- Drives the belt to a robot's wrist-bend shaft, 1 to 1.
- Motor shaft: 19 diameter, ending 35 from the motor's flange, with a shoulder of 25 diameter at 4, a 6 mm key and an M6 thread in its end.
- Belt: HTD 5M, 9 wide, running between 42 and 53 from the motor's flange. The driven pulley has 36 teeth and guides the belt only on the side away from the motor.
- Assembly: the belt already hangs in the case. Motor and pulley go in together through an opening of 71.6 and enter the belt's loop.
- Torque 2.4 N m, peak 7.2, reversing; up to 4,000 rpm.
- Dry, closed case.
- Yearly need: 300.

The belt runs beyond the end of the shaft, so the pulley is a long hub with its toothed rim out in front. It is turned from 6061 bar, broached for the key, and its 36 grooves are milled. At peak the belt pulls 7.2 / 0.02865 = 251 N, which aluminium carries easily.

The hub is 38 across and bored 19 from 4 to 36. That is 1 mm past the shaft's end, so a washer and the M6 screw clamp the pulley on the shoulder and not the washer on the shaft. A recess of 28 from the front lets them in.

The rim is 56.16 across and 11 wide. Its only flange, 63 across, is on the motor side. The belt can slip on from the front, the driven pulley guards the other side, and the flange still passes the 71.6 opening.

The part in CadQuery (millimetres):

```python
"""J5 motor pulley."""

from math import pi
import cadquery as cq

LEAD = 0.5  # lead-in chamfer

# AC servo motor 80 frame
PILOT_HIGH = 3
SHAFT = 19
SHAFT_LONG = 35
KEY = 6

WASHER_ROOM = 28
KEYWAY_DEEP = 2.8  # DIN 6885, for keys of 6
PLATE_X = 72

# HTD 5M toothing
PITCH = 5
TEETH = 36
LAND = 0.57  # the pulley's rim lies this far inside the pitch line
GROOVE = 3.2  # across
DEEP = 2.2
PITCH_R = PITCH * TEETH / 2 / pi
OUTSIDE = round(2 * (PITCH_R - LAND), 2)

PULLEY_FACE = 11
PULLEY_FLANGE = 63
J5_TRACK = 114
DRIVER_FROM, DRIVER_SEAT = PILOT_HIGH + 1, SHAFT_LONG + 1  # from the motor's flange

track = J5_TRACK
start = track - PLATE_X
end = start + PULLEY_FACE

# half section (radius, z)
driver_profile = [
    (SHAFT / 2, DRIVER_FROM + LEAD),
    (SHAFT / 2 + LEAD, DRIVER_FROM),
    (38 / 2 - 1, DRIVER_FROM),
    (38 / 2, DRIVER_FROM + 1),
    (38 / 2, start - 2),
    (PULLEY_FLANGE / 2, start - 2),
    (PULLEY_FLANGE / 2, start),
    (OUTSIDE / 2, start),
    (OUTSIDE / 2, end - 2 * LEAD),
    (OUTSIDE / 2 - 2 * LEAD, end),
    (WASHER_ROOM / 2 + LEAD, end),
    (WASHER_ROOM / 2, end - LEAD),
    (WASHER_ROOM / 2, DRIVER_SEAT),
    (SHAFT / 2 + LEAD, DRIVER_SEAT),
    (SHAFT / 2, DRIVER_SEAT - LEAD),
]

belt_grooves = (
    cq.Workplane("XY", origin=(0, 0, start))
    .polarArray(OUTSIDE / 2 - DEEP + GROOVE / 2 + 1.5, 0, 360, TEETH)
    .slot2D(3 + GROOVE, GROOVE)
    .extrude(PULLEY_FACE)
)

keyway = cq.Workplane("XY", origin=(0, 0, DRIVER_FROM)).box(
    SHAFT / 2 + KEYWAY_DEEP, KEY, DRIVER_SEAT - DRIVER_FROM, centered=(False, True, False)
)

pulley = (
    cq.Workplane("XZ")
    .polyline(driver_profile)
    .close()
    .revolve(360, (0, 0, 0), (0, 1, 0))
    .cut(belt_grooves)
    .cut(keyway)
)

result = pulley
```
